- Job: the last mechanical stop for a welding robot's waist, should the control fail.
- It stands upright on the fixed cast-iron base, 200 mm from the waist axis. Datum: the machined top of a boss there, 35 mm across, with 60 mm of solid iron below. An 8 mm passage opens the boss from underneath.
- A cast lug of 20 mm radius swings round at the same 200 mm. It spans from 50 to 85 mm above the datum.
- Just beside that circle, screw heads pass 79 mm above the datum.
- The waist must keep ±170° free, measured from the lug standing opposite.
- Load: 1,100 Nm of drive torque, or 5.5 kN at the lug. A runaway adds about 110 J.
- After a hard hit the customer replaces it on site.
- Spatter and dust; 1,200 a year.

This is a cantilever that may be sacrificed, so I keep it a plain round bar. The lug starts 50 mm up and screw heads pass at 79, so I end the pin at 72 mm. That gives 22 mm of overlap and 7 mm of clearance.

With 5.5 kN at the middle of the overlap, 61 mm up, a 20 mm pin sees 5,500 x 61 / 785 = 427 MPa. Mild steel would bend under the motor alone. Heat-treated 42CrMo4 stays elastic. In a runaway it is meant to bend before the base breaks, which a test must show.

Pin and lug together take about 9° of the circle, which leaves ±171°.

I sink it 40 mm, twice its diameter, with 0.03 mm of interference in a 20 mm socket. There is no head or thread: once the base is lifted and its bottom cover is off, a bent pin is driven out through the passage below. It is turned from bar, 112 mm long, with a 0.5 mm chamfer at each end to start it in the socket, and painted.

CAD program (CadQuery, mm):

```python
"""Stop pin."""

import cadquery as cq

PRESS = 0.03
LEAD_IN = 0.5
STOP_STUD = (20, 40)  # diameter and depth of the stop pin's socket

result = (
    cq.Workplane("XY", origin=(0, 0, -STOP_STUD[1]))
    .circle((STOP_STUD[0] + PRESS) / 2)
    .extrude(STOP_STUD[1] + 72)
    .edges("%CIRCLE")
    .chamfer(LEAD_IN)
)
```
